A 10 kg battery stands at the rear of a box folded from 1.5 mm aluminium sheet on a mobile robot, and must stay there because its weight balances the arm. This part stands on the box floor against the battery's front face and keeps it from sliding forward. The same part carries the battery's fuse holder, whose foot is 64 × 20 mm with two M4 screws 54 mm apart. The battery is 130 mm wide and 158 mm high. The box is 137 mm wide inside, with about 249 mm free in front of the battery and some 170 mm of height under the lid. Allow for a 5 g knock, which is 490 N. Water may collect on the floor before it drains. Each robot has two such boxes, so 50 parts a year are wanted.

One folded channel can be both buffer and fuse stand. It is cut by laser from 3 mm 5052 sheet and bent twice into a U, 60 mm across, 45 mm high and 136 mm wide. Turned over, it stands on the edges of its legs, which are welded to the floor of the same alloy. A notch 12 mm wide and 5 mm high in the middle of each edge lets out water from under the stop, whose ends the box's sides close.

The rear leg meets the battery's lower part. With only its feet welded, the channel acts as a small portal. A push of 490 N at the top gives about 490 × 45/4 = 5.5 N·m at each corner, and 30 MPa on the 124 × 3 mm of a foot. That stays below the roughly 90 MPa yield of this alloy softened by welding. The floor sets the width, as it is only 1.5 mm thick. Under a stop 70 mm wide, even if the sheet in front of a foot and behind it shared the 5.5 N·m, it would bear 105 MPa on 70 × 1.5 mm. So the stop is 136 mm wide, which leaves 0.5 mm to the box's side at each end, and the ends of its legs are welded to the sides. These then take the push, 245 N each, along their sheet; even without them the floor would bear only 59 MPa on 124 × 1.5 mm. The floor has a drain hole at each end, so the stop may cross it.

The flat top lifts the fuse 45 mm clear of any water. Two 5.4 mm holes, 54 mm apart, take press-in M4 nuts, since 3 mm sheet gives a thread little hold.

The part in CadQuery (millimetres):

```python
"""Battery stop."""

import cadquery as cq

CLINCH_HOLE = {4: 5.4, 5: 6.4}
DECK_T = 3
STOP_W, STOP_L, STOP_H, FUSE_SCREW = 136, 60, 45, 27  # its legs' ends are welded to the box's sides, 137 apart
STOP_DRAIN = 12, 5


def channel(length, w, h, t):
    """A bent U along x, open side up, inside radius t."""
    inside = (
        cq.Workplane("XY", origin=(0, 0, t))
        .box(length, w - 2 * t, h - t, centered=(True, True, False))
        .edges("|X and <Z")
        .fillet(t)
    )
    return (
        cq.Workplane("XY")
        .box(length, w, h, centered=(True, True, False))
        .edges("|X and <Z")
        .fillet(2 * t)
        .cut(inside)
    )


# drawn open side up
stop = (
    channel(STOP_W, STOP_L, STOP_H, DECK_T)
    .faces("<Z")
    .workplane(origin=(0, 0, 0))
    .pushPoints([(-FUSE_SCREW, 0), (FUSE_SCREW, 0)])
    .hole(CLINCH_HOLE[4])
)

# a notch in each leg's edge drains the space under the stop
stop = stop.cut(
    cq.Workplane("XY", origin=(0, 0, STOP_H)).box(STOP_DRAIN[0], 2 * STOP_L, 2 * STOP_DRAIN[1])
)

result = stop
```
